A subsea chamber closes round a coated pipe, and a fixed keel fills the gap between its two shells above the pipe. This seal closes the keel's share of the ring round the pipe.

Heights count from the pipe's axis.
- Pipe: 225.1 mm over its polyethylene coat, up to 226.7.
- Keel: a flat end face 50 mm wide, its foot 122 mm up. The seal is held here.
- Recess in the clamp piece in front: 137 mm radius, 27 mm deep along the pipe, with two seals one behind the other. The clamp's bore beyond has a radius of 116 mm.
- At both sides, 25 mm from the middle, the shells' rubber seals press in by 0.5 mm at each closing.
- 0.5 bar across it, either way, in sea water and gas.
- Four per chamber, 16 a year.

The seal has to follow a pipe that varies by 1.6 mm and be pressed from the sides at every closing, so it is soft NBR. Its shape is flat, so it is cut from 10 mm sheet with no mould.

It is a piece of a ring, 50 mm wide to match the keel, with an outer radius of 137 mm to sit against the recess. The inner radius is 109 mm. The coated pipe's is 112.55, so it squeezes the 28 mm of rubber by 3.55 mm, or 13%; the largest pipe, if centred, squeezes it 16%.

Two layers take up 20 of the recess's 27 mm. Rubber hardly changes volume, and the free 7 mm lets it bulge: the pair fills about 85% of the room. The clamp therefore doesn't grip the layers endways, so the first is bonded to the keel above its foot and the second to the first.

CAD program (build123d, mm):

```python
"""Key seal, drawn lying flat: z is the pipe's axis, and y points up."""

from build123d import *

PIPE_SEAL_RS = (109, 137)
PIPE_SEAL_T = 10
COLLAR_R = 187
KEEL_T = 50
CUT = Mode.SUBTRACT


def span(a0, a1, b0, b1, mode=Mode.ADD, corner=0):
    """A rectangle between two pairs of limits."""
    with Locations(((a0 + a1) / 2, (b0 + b1) / 2)):
        if corner:
            RectangleRounded(abs(a1 - a0), abs(b1 - b0), corner, mode=mode)
        else:
            Rectangle(abs(a1 - a0), abs(b1 - b0), mode=mode)


with BuildPart() as seal:
    with BuildSketch():
        Circle(PIPE_SEAL_RS[1])
        Circle(PIPE_SEAL_RS[0], mode=CUT)
        span(-KEEL_T / 2, KEEL_T / 2, 0, COLLAR_R, Mode.INTERSECT)
    extrude(amount=PIPE_SEAL_T)

result = seal.part
```
